- Closes the open side of a servo drive's cooling duct, so that fan air stays between the fins. Users can touch it, so it must be earthed.
- Datum: x from the chassis's left edge inward, y from the front, z from the bottom. Only screw heads may stand out beyond that edge.
- Fins: tips at x = 2, y = 20 to 164, z = 44 to 210; air leaves at their top, and at least three quarters of that outlet stays open. Fans sit below, also from x = 2.
- Four M3 supports end at x = 1.5, at (y, z) = (28, 18), (171, 18), (29, 140) and (155, 115).
- The front plate ends at y = 12.5 and has edge notches 9 mm high at z = 25, 80 and 140. The back plate starts at y = 176.7.
- Two M5 mounting screws with 10 mm washers sit on the back plate at x = 6.5, one at z = 6.5 and one at z = 216.5.
- Warm, dry cabinet air. 3,000 a year.

Only 2 mm lies between the chassis's edge and the fins, so the cover is 0.8 mm sheet. It rests on the supports and passes the fin tips at 0.5 mm, too little for much air to slip by. I use 304, laser-cut: bare stainless needs no coating, so toothed washers under the screws can bond it to earth.

The sheet runs from y = 13 to 176 and z = 3.5 to 211. Its top edge would be a long, limp strip, so a 6 mm lip folds inward over the fins. It covers 4.7 mm of their 32.5 mm depth and leaves 85% of the outlet open.

Three tabs, 8 mm wide, reach into the front plate's notches and hold the front edge up while the screws go in. The lower washer's edge would touch the sheet at x = 1.5, so the lower rear corner is cut out, 7 mm deep and up to z = 12.5. The upper washer reaches down to z = 211.5 and clears the lip by 0.5 mm.

The model, in FreeCAD:

```python
"""Shroud."""

import FreeCAD as App
import Part
from FreeCAD import Vector

WALL_L = 40.5
FASCIA_Y = 10
SHROUD_X, SHROUD_T, SHROUD_Y, SHROUD_Z, SHROUD_LIP = 0.7, 0.8, (13, 176), (3.5, 211), 6
SHROUD_TABS, SHROUD_TAB_W = (25, 80, 140), 8
SHROUD_POSTS = [(28, 18), (171, 18)]
SPACERS = [(29, 140), (155, 115)]
SHROUD_SCREWS = SHROUD_POSTS + SPACERS
SHROUD_NOTCH = (7, 9)  # clears the head of the lower mounting screw


def block(x, y, z):
    """A box between two values along each axis."""
    return Part.makeBox(x[1] - x[0], y[1] - y[0], z[1] - z[0], Vector(x[0], y[0], z[0]))


def holes(places, d, depth):
    """Plain holes, down from each place."""
    return [Part.makeCylinder(d / 2, depth, place, Vector(-1, 0, 0)) for place in places]


def span(middle, length):
    return middle - length / 2, middle + length / 2


def on_wall(points, x):
    """Places on a plane of the drive that is parallel to its wall."""
    return [Vector(x, y, z) for y, z in points]


def bent_section(points, t, r):
    """Sheet of thickness t inside a line of three outer corners with a square bend, bent at inside radius r."""
    start, corner, end = points
    u = (start - corner).normalize()
    v = (end - corner).normalize()
    middle = (u + v).normalize()
    outer = r + t
    centre = corner + (u + v) * outer
    return Part.Face(Part.Wire([
        Part.LineSegment(start, centre - v * outer).toShape(),
        Part.Arc(centre - v * outer, centre - middle * outer, centre - u * outer).toShape(),
        Part.LineSegment(centre - u * outer, end).toShape(),
        Part.LineSegment(end, end + u * t).toShape(),
        Part.LineSegment(end + u * t, centre - u * r).toShape(),
        Part.Arc(centre - u * r, centre - middle * r, centre - v * r).toShape(),
        Part.LineSegment(centre - v * r, start + v * t).toShape(),
        Part.LineSegment(start + v * t, start).toShape(),
    ]))


SHROUD_FACE = SHROUD_X + SHROUD_T
SHROUD_CORNERS = [
    Vector(SHROUD_X + SHROUD_LIP, SHROUD_Y[0], SHROUD_Z[1]),
    Vector(SHROUD_X, SHROUD_Y[0], SHROUD_Z[1]),
    Vector(SHROUD_X, SHROUD_Y[0], SHROUD_Z[0]),
]

part = bent_section(SHROUD_CORNERS, SHROUD_T, SHROUD_T).extrude(Vector(0, SHROUD_Y[1] - SHROUD_Y[0], 0))
tabs = [
    block((SHROUD_X, SHROUD_FACE), (FASCIA_Y + 0.5, SHROUD_Y[0]), span(z, SHROUD_TAB_W))
    for z in SHROUD_TABS
]
part = part.multiFuse(tabs).removeSplitter()
part = part.cut(block((0, WALL_L), (SHROUD_Y[1] - SHROUD_NOTCH[0], SHROUD_Y[1]), (0, SHROUD_Z[0] + SHROUD_NOTCH[1])))
part = part.cut(holes(on_wall(SHROUD_SCREWS, SHROUD_FACE), 3.4, SHROUD_T))

result = part.removeSplitter()
Part.show(result)
```
